Lamp panels travel close to the vines. Along the top and the bottom of each panel's face we want a rail that canes and posts slide along, so that they don't catch on the panel. That makes 240 rails a year.

Each rail is welded along the free edge of an aluminium strip, 2 or 3 mm thick and 1,010 mm long, which stands out from the panel. Zero is the middle of that edge. The panel's ends slope back from 528 mm at its face to 610 mm at its back, and posts arrive from either end. The rail's tips must lead them past.

Allow 200 N on a tip. The rails get wet, and hands grab them.

Along its length a round tube has no edge to catch or cut, so I take 20 x 2 mm tube in 5052, which welds to the strip. Its two cut ends are open and sharp. After welding, a ribbed plug with a bevelled 20 mm head is pressed into each 16 mm bore, to cover the edge and keep rain out.

The middle stays straight. At each end the tube turns back by 45 degrees on a 60 mm radius, three times its diameter. The bends start 505 mm from the middle, exactly where the strip ends, so the whole strip has straight tube to weld to. The tips come out at 615 mm, just past the panel's longest point, and 85 mm off the rail's line. A post meets a slope there and not an end.

A tip is 139 mm from the last of the weld. 200 N makes 27.8 N m there, and with a modulus of 464 mm³ that is 60 MPa. Beside the weld the alloy is softened and yields at about 90 MPa, so it holds.

Two bends on a tube bender make the part, and it fits top and bottom alike.

The part in build123d (millimetres):

```python
"""Fender. The origin is the middle of the tube's axis, 10 mm from the strip's edge; the tips turn back toward +Y."""

from build123d import *

SKIN = 2
FENDER_D, FENDER_U, FENDER_LEG, FENDER_BEND, FENDER_R = 20, 530, 120, 45, 60

leg = Vector(FENDER_LEG, 0).rotate(Axis.Z, FENDER_BEND)
with BuildPart() as part:
    with BuildLine() as path:
        FilletPolyline((-FENDER_U - leg.X, leg.Y), (-FENDER_U, 0), (FENDER_U, 0), (FENDER_U + leg.X, leg.Y), radius=FENDER_R)
    with BuildSketch(Plane(path.wire() @ 0, z_dir=path.wire() % 0)):
        Circle(FENDER_D / 2)
        Circle(FENDER_D / 2 - SKIN, mode=Mode.SUBTRACT)
    sweep()

result = part.part
```
